This pinion takes a gearmotor's torque to the wheel gear of a transport robot. Distances run outward from the motor's flange face.

The shaft is 12 mm, with a shoulder at 5.5, its end at 29 and a 4 x 4 x 20 key. A 16 mm washer and a screw clamp the pinion from the end. The wheel gear has 34 teeth, module 1.5, 20°, with its face from 15 to 29, on 38.25 mm centres. The pinion enters through a 32 mm hole in a plate that fills 0 to 8, and runs in a greased pocket 34 mm across whose floor is at 31. A 20 mm recess in that floor, in line with the shaft, goes on to 35 and takes the screw's head.

It carries 4.6 N m at 333 rpm for hours, and 10 N m for seconds, in both directions. We need 800 a year.

Centres of 38.25 mm at module 1.5 make 51 teeth in all, so the pinion has 17. Its 28.5 mm tip circle passes the 32 mm hole.

At 10 N m the teeth push with 10 / 0.01275 = 784 N. On the 14 mm shared face that is roughly 860 MPa of contact pressure, too much for a steel that is only quenched and tempered. So it is 16MnCr5, turned, broached, hobbed and case-hardened, with the bore ground afterwards.

The teeth are 16 mm wide and overlap the gear at both ends. The whole pinion is 24 mm long, from the shoulder to 29.5: the washer clamps it and not the shaft, and 1.5 mm stays free to the pocket's floor. The hub is 21 mm, just under the 21.75 mm root circle, so the hob runs out freely. The key's flank bears 1,667 N / (16 x 1.5) = 69 MPa. Each tooth is thinned by 0.1 mm for backlash.

CAD program (build123d, mm):

```python
"""Pinion. z = 0 is its end on the shaft's shoulder, 5.5 from the motor's flange face; z points outward."""

import math
from build123d import *

MODULE = 1.5
PINION_TEETH = 17
BACKLASH = 0.1
OUTPUT_D = 12
PINION_W = 16
PINION_L = 24
PINION_HUB_D = 21
SMALL_KEY = 4
PINION_KEYWAY = 7.8
SIDES = (-1, 1)
ON_BASE = (Align.CENTER, Align.CENTER, Align.MIN)
DOWN = (0, 0, -1)


def turned(*steps):
    """Half section of a round piece, through (diameter, z)."""
    return Face(Wire.make_polygon([(d / 2, 0, z) for d, z in steps]))


def involute(teeth):
    """Outline of a 20 degree spur gear, with a tooth on +x."""
    pitch, pressure = MODULE * teeth / 2, math.radians(20)
    base, root, tip = pitch * math.cos(pressure), pitch - 1.25 * MODULE, pitch + MODULE

    def point(radius, k, hand):
        roll = math.acos(min(base / radius, 1))
        half = (math.pi * MODULE / 2 - BACKLASH) / (2 * pitch) + math.tan(pressure) - pressure - math.tan(roll) + roll
        return Vector(radius, 0).rotate(Axis.Z, 360 * k / teeth + hand * math.degrees(half))

    edges = []
    for k in range(teeth):
        for hand in SIDES:
            edges.append(Edge.make_line(point(root, k, hand), point(base, k, hand)))
            edges.append(Edge.make_three_point_arc(*(point(r, k, hand) for r in (base, pitch, tip))))
        edges.append(Edge.make_three_point_arc(*(point(tip, k, hand) for hand in (-1, 0, 1))))
        edges.append(Edge.make_three_point_arc(point(root, k, 1), point(root, k + 0.5, 0), point(root, k + 1, -1)))
    return Face(Wire(edges))


def block(size, *places, mode=Mode.ADD):
    """Boxes that stand on the given points."""
    with Locations(*(places or [(0, 0, 0)])):
        Box(*size, align=ON_BASE, mode=mode)


def boss(d, height, *places, mode=Mode.ADD):
    """Cylinders that stand on the given points."""
    with Locations(*(places or [(0, 0, 0)])):
        Cylinder(d / 2, height, align=ON_BASE, mode=mode)


def keyway(width, reach, length):
    block((reach, width, length), (reach / 2, 0, 0), mode=Mode.SUBTRACT)


d = OUTPUT_D
with BuildPart() as pinion:
    extrude(Pos(0, 0, PINION_L) * involute(PINION_TEETH), PINION_W, dir=DOWN)
    boss(PINION_HUB_D, PINION_L)
    revolve(turned((0, 0), (d + 1, 0), (d, 0.5), (d, PINION_L - 0.5), (d + 1, PINION_L), (0, PINION_L)), Axis.Z, mode=Mode.SUBTRACT)
    keyway(SMALL_KEY, PINION_KEYWAY, PINION_L)

result = pinion.part
```
